We need the lower deck of a small four-rotor video drone, 1,000 a year. Datum: centreline, y rearward, origin under the middle of the board stack; positions repeat at ±x.

It needs holes for M2 screws at:
- posts: (11, -57), (7, 66.7)
- arm roots, lying on top: (8, -31.8), (4.4, -24.6), (9, 28.7), (4, 21.7)
- two 20 mm squares, centred at y = 0 and y = 47

The arms also have 1.8 mm holes at (13, -25) and (13.7, 23.8), to be repeated here. Two upright camera sheets, 1.5 mm thick with inner faces 14 mm apart, drop 4.5 mm long tabs in at y = -46.1; the camera's screws pull them inward.

A hard landing lifts one rotor, (70.6, -32) or (70, 76.3), with 36 N. The ground is 3.5 mm below the deck's top face, and 1.2 mm screw heads sit underneath. Mass matters. Dry outdoor use.

Ground clearance sets the thickness: 3.5 mm less 1.2 mm heads leaves 2.3 mm, so I use 2 mm sheet. The waist is weakest at the stack's rear screw row, where a landing gives up to 36 N x 66.3 mm = 2,390 N·mm. It is 24.8 mm wide there less two 2.2 mm holes: a section modulus of 13.6 mm³ and 175 MPa. Twist comes on top, but 7075-T6 yields near 470 MPa.

The outline is about 137 mm long. It narrows at the stack and widens to 35.6 mm under the rear arm roots. Seven windows remove metal between the screw groups.

The tab slots are 4.6 x 1.7 mm. Their spare width lies outboard, so the camera's screws can draw the tabs against the inner faces. Round reliefs of 1 mm at the slot corners let square tabs seat. Laser cutting suits this outline without tooling; the small holes are then drilled, and the plate is anodised.

CAD program (build123d, mm):

```python
"""Bottom plate."""

import math
from build123d import *

PLATE_T = 2
CHEEK_T = 1.5
M2_CLEAR = 2.2
NOSE_POST, TAIL_POST = (11, -57), (7, 66.7)
ARM_POST = {"front": (8, -31.8), "rear": (9, 28.7)}
ARM_NUT = {"front": (4.4, -24.6), "rear": (4, 21.7)}
ARM_SPARE = {"front": (13, -25), "rear": (13.7, 23.8)}
SPARE_D = 1.8
PATTERN, VIDEO_Y = 20, 47                   # 20 x 20 M2 board pattern, under the stack and under the video unit
CAMERA_W = 14                               # nano camera standard
CHEEK_X = (CAMERA_W + CHEEK_T) / 2
TAB_L, TAB_PLAY, SHEET_PLAY, RELIEF_D = 4.5, 0.1, 0.2, 1
SLOT_X = CHEEK_X + SHEET_PLAY / 2           # the room for the sheet's thickness lies outboard: the camera screws draw the tabs tight
LOWER_TAB_Y = -46.1
CUT_R = 0.8                                 # least inside radius of the plates' windows
BOTTOM_EDGE = [(4.3, -56, 7.5), (8.6, -62.3, 2.6), (14.5, -59, 4.4), (10.4, -48, 24), (10.9, -36.5, 16), (17, -28.9, 1.5),
               (17, -23.2, 1), (13.4, -20.8, 4), (12.4, -12, 30), (12.4, 14, 14), (17.8, 21.8, 4), (17.7, 27.7, 2), (12, 32.8, 3),
               (12.8, 54, 90), (8.4, 76.8, 0.5), (4.1, 68, 8), (3.3, 62, 3.2)]
BOTTOM_MIDDLE_CUTS = [
    [(0, -50, 0.4), (1.6, -53.7, 1), (8.6, -54.2, CUT_R), (4.8, -50, 4), (0.8, -49, 0.8), (2.3, -43.5, 6), (0, -36.7, CUT_R)],
    [(3.4, -35.6, CUT_R), (0, -30, CUT_R)],
    [(0, 24.2, CUT_R), (3.3, 29.6, CUT_R)]]
BOTTOM_SIDE_CUTS = [
    [(1, 36, CUT_R), (6, 36, 1.2), (7, 44, 12), (4.4, 50.5, CUT_R), (2.6, 50.5, CUT_R), (3.3, 43.5, 9)],
    [(3.3, 52.5, CUT_R), (5.3, 52.5, 1), (8, 57.5, 4), (9.1, 62.6, CUT_R), (5.5, 59.6, 4), (1.7, 58.8, CUT_R)]]


def outline(corners, plane=Plane.XY):
    """A face through corners (x, y, radius), each rounded by its radius."""
    turns = []
    for before, (x, y, r), after in zip(corners[-1:] + corners[:-1], corners, corners[1:] + corners[:1]):
        p = Vector(x, y)
        a, b = (Vector(*before[:2]) - p).normalized(), (Vector(*after[:2]) - p).normalized()
        half = math.radians(a.get_angle(b)) / 2
        turns.append((p + a * (r / math.tan(half)), p + (a + b).normalized() * (r / math.sin(half) - r), p + b * (r / math.tan(half))) if r else (p, p, p))
    edges = []
    for (start, middle, end), following in zip(turns, turns[1:] + turns[:1]):
        if (end - start).length > 1e-6:
            edges.append(Edge.make_three_point_arc(start, middle, end))
        edges.append(Edge.make_line(end, following[0]))
    face = Face(Wire(edges))
    return plane * (face if face.normal_at().Z > 0 else -face)


def flipped(corners):
    return [(-x, y, r) for x, y, r in reversed(corners)]


def whole(half):
    """Both halves of an outline that is symmetric about x = 0."""
    return half + [c for c in flipped(half) if c[0]]


def pairs(*points):
    return [(side * x, y) for x, y in points for side in (1, -1)]


def square(pitch, y=0):
    return pairs((pitch / 2, y - pitch / 2), (pitch / 2, y + pitch / 2))


def tab_reliefs(y):
    return [(x + i * (CHEEK_T / 2 - 0.15), y + j * (TAB_L / 2 - 0.25)) for x, _ in pairs((SLOT_X, y)) for i in (1, -1) for j in (1, -1)]


BOTTOM_HOLES = pairs(NOSE_POST, TAIL_POST, *ARM_POST.values(), *ARM_NUT.values()) + square(PATTERN) + square(PATTERN, VIDEO_Y)
edge = BOTTOM_EDGE
middle_cuts = BOTTOM_MIDDLE_CUTS
side_cuts = BOTTOM_SIDE_CUTS
tab_y = LOWER_TAB_Y
holes = BOTTOM_HOLES
spare = pairs(*ARM_SPARE.values())

with BuildPart() as plate:
    extrude(outline(whole(edge)), PLATE_T)
    for cut in [*map(whole, middle_cuts), *side_cuts, *map(flipped, side_cuts)]:
        extrude(outline(cut), PLATE_T, mode=Mode.SUBTRACT)
    with BuildSketch():
        with Locations(*pairs((SLOT_X, tab_y))):
            SlotOverall(TAB_L + TAB_PLAY, CHEEK_T + SHEET_PLAY, rotation=90)
        with Locations(*tab_reliefs(tab_y)):
            Circle(RELIEF_D / 2)
    extrude(amount=PLATE_T, mode=Mode.SUBTRACT)
    for d, points in ((M2_CLEAR, holes), (SPARE_D, spare)):
        if points:
            with Locations(*points):
                Hole(d / 2)

result = plate.part
```
